This part holds the cathode of an electron gun at 60 kV and closes the vacuum round its supply. Depths count down from the top of the earthed gun lid, on the axis.

The lid has a recess 125 mm across and 12 mm deep, with an O-ring of 102 × 4 mm in its floor. Below that a 94 mm bore goes down to 29 mm. The part is lifted out upward, with the cathode on it.

From above comes a rubber plug, bedded in silicone paste. Its cone is 59.5 mm across at depth 0 and 29.6 mm at 99.5 mm. Three 4 mm Kovar pins lead on from the plug: two 4 mm either side of the axis, one 11.5 mm off it, square to them. The Kovar cathode carrier has a 50.1 mm recess with its rim at 113 mm and its floor at 120 mm.

The cathode glows at 1500 °C. Air presses the part down with 0.8 kN. We build 12 a year.

It has to insulate 60 kV, hold vacuum and stand the heat of the cathode, so I use alumina, which can also be brazed to Kovar.

The shape is a blind socket. The plug's cone fits inside with about 0.25 mm all round for the paste. A floor 20 mm thick closes the bottom, and only the three pins pass it, brazed into 4.1 mm holes. No air path is left round the plug.

On the vacuum side the surface from the carrier's rim to the lid's lower edge is about 88 mm long, which makes 0.7 kV/mm (60/88). The outside tapers with the socket, from 90 to 56 mm, and the wall stays about 15 to 20 mm thick. The 90 mm neck passes the lid's bore with 2 mm to spare.

A 12 mm flange fills the recess, and air pressure pushes it on to the O-ring. At the bottom a 50 mm spigot centres the carrier.

The blank is pressed, turned while soft and fired. The sealing and brazing faces are ground, and so are the flange's rim and the socket's cone and floor. Firing leaves about ±1% on size: ±1.2 mm on the rim, which has only 0.1 mm of play in the recess, and ±0.3 mm on the cone's radius at the mouth, more than the gap for the paste. The socket's floor, 88 mm below the flange's seat, could stand 0.9 mm too high, and the plug ends only 0.5 mm above it.

The part in FreeCAD (millimetres):

```python
"""Insulator. A blind socket for the plug: no air gets past its floor."""

import FreeCAD as App
import Part
from FreeCAD import Vector

HEATER_PIN_X = 4
INSULATOR_FLOOR = (-120, -100)
FEED_PIN_D = 4
BRAZE_GAP = 0.1
FEED_PINS = [(-HEATER_PIN_X, 0), (HEATER_PIN_X, 0), (0, 11.5)]  # two for the heater, one for the grid


def rod(d, zs, place):
    """A cylinder between two heights of a place."""
    x, y = place
    return Part.makeCylinder(d / 2, zs[1] - zs[0], Vector(x, y, zs[0]))


def turned(*points):
    """Revolves the profile (diameter, z) about z."""
    corners = [Vector(d / 2, 0, z) for d, z in points]
    profile = Part.Face(Part.makePolygon(corners + corners[:1]))
    return profile.revolve(Vector(0, 0, 0), Vector(0, 0, 1), 360)


low, floor = INSULATOR_FLOOR
insulator = turned((60, 0), (124.9, 0), (124.9, -12), (90, -12), (90, -30), (56, -108), (50, -108), (50, low), (0, low), (0, floor), (30, floor))
insulator = insulator.cut([rod(FEED_PIN_D + BRAZE_GAP, INSULATOR_FLOOR, pin) for pin in FEED_PINS])

result = insulator
Part.show(result)
```
